Loose wiring lies just downstream of a blower's second impeller. Part the two, but let the air through. Heights are from the flat partition ahead of that impeller, on the blower's axis.

- Impeller: 70 across, back face at 10.5, 14,000 rpm. Its M4 nut, 8.1 over corners, and the shaft reach 18.
- Housing: four posts, up to 7.5 across, at radius 41.5 and 0°, 90°, 180°, 270°. At 90°, 180° and 270°, ribs run from them inward to radius 34, end at 13.5 and can press on your part; at 0° the hole for an air hose has cut the rib away. The wall is about 42.2 from the axis at that height.
- Five leads come up through the partition at radius 40.5: mains at -50°, -46°, -42°, sensors at -35°, -31°. They must be shielded from the impeller all the way and kept in two groups.

About 350 l/min of cold air leaves at the impeller's rim. The part goes in before the housing closes, without screws. Yearly number: 3,000.

Without screws, the part has to be trapped: it stands on the partition, and the housing's three ribs hold it down at 13.5 mm. I mould it in flame-retardant PA6-GF30.

A disc 84 mm across and 1.5 thick lies at 12 mm, 1.5 behind the impeller. Three legs, 3 mm thick, carry it at radius 39, outside the impeller's tips. The fourth support is the leads' trough. It reaches down to the partition with 1.5 mm walls and two separate channels, open outward, so that leads can be laid in from the side.

The air leaves at the rim, so the openings are there: three round bites that reach in to radius 35, just the impeller's edge. The disc still covers the whole impeller.

Nut and shaft stand higher than the disc, so a cup of 12 mm bore covers them, with 1 mm over the shaft's end. Notches of 7.7 mm clear the posts.

The part in FreeCAD (millimetres):

```python
"""Impeller cover. Parts the second impeller and its nut from the wiring in the housing (the cone). It stands on the partition (the diffuser) on three legs and the leads' trough, and the housing's ribs hold it down. z = 0 is the disc's underside, 12 above the partition"""

import math
import FreeCAD as App
import Part
from FreeCAD import Vector

DRAFT = 1.5
MOULD_DRAFT, RIB_DRAFT = 1, 0.6
BLOWER_CASE_L = 20
DIFFUSER_T = 2
BLOWER_BOLT_R = 41.5
CONE_POST_D = 7
IMPELLER_D = 70
BLOWER_LEAD_R, BLOWER_DUCTS, BLOWER_LEAD_W = 40.5, [(-50, -46, -42), (-35, -31)], 3  # one duct for earth and mains and one for the two sensors, walled off from the impellers
LID_D, LID_Z, LID_T, LID_CUP_D, LID_CUP_H, LID_LEG_D = 84, 34, 1.5, 12, 7, 3  # cover over the second impeller
LID_WINDOWS, LID_WINDOW_D, LID_LEG_TURN = (50, 140, 230), 44, -34
CONE_START = BLOWER_CASE_L + DIFFUSER_T


def polar(radius, angle, about=(0, 0)):
    return about[0] + radius * math.cos(math.radians(angle)), about[1] + radius * math.sin(math.radians(angle))


def heading(a, b):
    return math.degrees(math.atan2(b[1] - a[1], b[0] - a[0]))


BLOWER_LEAD_ANGLES = sum(BLOWER_DUCTS, ())


def tapered(d, z0, z1, at=(0, 0), draft=MOULD_DRAFT):
    """A moulding's boss or core pin, which is d across at z0 and narrows toward z1."""
    height = abs(z1 - z0)
    end_r = d / 2 - height * math.tan(math.radians(draft))
    return Part.makeCone(d / 2, end_r, height, Vector(*at, z0), Vector(0, 0, z1 - z0))


def belt(*circles, z=0):
    """The taut line round circles (centre, radius), given anticlockwise."""
    pairs = list(zip(circles, circles[1:] + circles[:1]))
    normals = [heading(a, b) - math.degrees(math.acos((r - s) / math.dist(a, b))) for (a, r), (b, s) in pairs]
    edges = []
    for k, ((a, r), (b, s)) in enumerate(pairs):
        wrap = (normals[k] - normals[k - 1]) % 360
        edges.append(Part.Arc(*[Vector(*polar(r, normals[k] - wrap * part, a), z) for part in (1, 0.5, 0)]).toShape())
        edges.append(Part.LineSegment(Vector(*polar(r, normals[k], a), z), Vector(*polar(s, normals[k], b), z)).toShape())
    return Part.Wire(edges)


def disc(d, radius, angle):
    """A round cutter through the plate, at this radius and angle."""
    return Part.makeCylinder(d / 2, LID_T, Vector(radius, 0, 0)).rotated(Vector(0, 0, 0), Vector(0, 0, 1), angle)


def drafted(d, z0, z1, edge):
    """A moulding's round wall or core: it is d across at z0 and narrows by the draft toward z1, where its edge is rounded."""
    body = tapered(d, z0, z1, draft=DRAFT)
    return body.makeFillet(edge, [e for e in body.Edges if abs(e.CenterOfMass.z - z1) < 0.1])


def feet(piece, *levels):
    """The edges at which bosses rise from a moulding's faces on these levels."""
    faces = [face for face in piece.Faces
             if any(abs(face.BoundBox.ZMin - z) < 0.1 and abs(face.BoundBox.ZMax - z) < 0.1 for z in levels)]
    return [edge for face in faces for wire in face.Wires if not wire.isSame(face.OuterWire) for edge in wire.Edges]


def lead_duct(angles, z0, z1, draft, wall=0, out=0):
    """A duct for leads at these angles, with a wall round it, and drawn outward by "out". It narrows by the draft toward z1."""
    first, *_, last = angles
    corners = [(0, first), *([(out, first), (out, last)] if out else []), (0, last)]
    sections = []
    for z in (z0, z1):
        r = BLOWER_LEAD_W / 2 + wall - abs(z - z0) * math.tan(math.radians(draft))
        sections.append(belt(*[(polar(BLOWER_LEAD_R + more, angle), r) for more, angle in corners], z=z))
    return Part.makeLoft(sections, True, True)


def lid_cup_room():
    return drafted(LID_CUP_D, 0, LID_CUP_H, edge=0.5)


foot, cup = CONE_START - LID_Z, LID_CUP_D + 2 * LID_T
windows = [disc(LID_WINDOW_D, (IMPELLER_D + LID_WINDOW_D) / 2, angle) for angle in LID_WINDOWS]
posts = [disc(CONE_POST_D + 0.7, BLOWER_BOLT_R, 90 * k) for k in range(4)]

cover = Part.makeCylinder(LID_D / 2, LID_T).cut(windows + posts)
trough = lead_duct(BLOWER_LEAD_ANGLES, 0, foot, RIB_DRAFT, LID_T, 6).common(tapered(LID_D, 0, foot))
cover = cover.fuse(trough).removeSplitter()
cover = cover.cut([lead_duct(angles, LID_T, foot, -RIB_DRAFT, 0, 6) for angles in BLOWER_DUCTS])
legs = [tapered(LID_LEG_D, 0, foot, polar(LID_D / 2 - LID_LEG_D, angle + LID_LEG_TURN)) for angle in LID_WINDOWS]
cover = cover.fuse(legs + [drafted(cup, LID_T, LID_T + LID_CUP_H, edge=2)]).removeSplitter()
cover = cover.makeFillet(0.5, feet(cover, 0, LID_T))
cover = cover.cut(lid_cup_room())

result = cover
Part.show(result)
```
